Two matched angular-contact bearings, 50 x 65 x 7 mm, carry the turning column of a wafer robot. This part holds their outer rings apart inside the fixed housing.

Requirements, with the lower bearing's top face as datum:
- The upper bearing's underside is 45 mm above it.
- The housing's bore is 65 mm.
- Contact on the outer rings must stay outside a diameter of 61 mm.
- A rotating sleeve, 54 mm outside and also 45 mm long, separates the inner rings. The two lengths must agree, or the pair loses the preload its maker set.
- A cap clamps the outer rings axially with about 4200 N.
- The part must slide in by hand from below.
- Indoor clean air, 60 robots a year with one in each.

Matching length matters more here than length itself. So I leave the part plain enough to stand on a grinder beside its inner partner, and both are ground together to 45 mm. An error in the setting is then the same in both, and the preload stays.

It is a sleeve of 64.9 mm outside and 61 inside. The 0.1 mm of play lets it slide into the housing. The bore keeps to the rings' permitted contact and leaves 3.5 mm round the rotating sleeve.

With 0.3 mm chamfers, each end face keeps 267 mm², so the clamp gives 4200 / 267 = 16 MPa. The thin wall is ample.

The material is 304 stainless, turned from both ends before grinding. Passivating leaves the ground length alone, while anodised aluminium would grow after it.

The part in CadQuery (millimetres):

```python
"""Outer spacer."""

import cadquery as cq

RING_D = 65
RING_W = 7
RING_OUTER = 61
LOWER_RING_Z = 107
TOP_Z = 166
SPACER_L = TOP_Z - LOWER_RING_Z - 2 * RING_W  # both spacers are ground to length together, so the matched pair keeps its maker's preload


def sleeve(outside, bore, z0, z1, edge=0.3):
    return (
        cq.Workplane("XY", origin=(0, 0, z0))
        .circle(outside / 2)
        .circle(bore / 2)
        .extrude(z1 - z0)
        .faces("|Z")
        .edges()
        .chamfer(edge)
    )


spacer = sleeve(RING_D - 0.1, RING_OUTER, 0, SPACER_L)

result = spacer
```
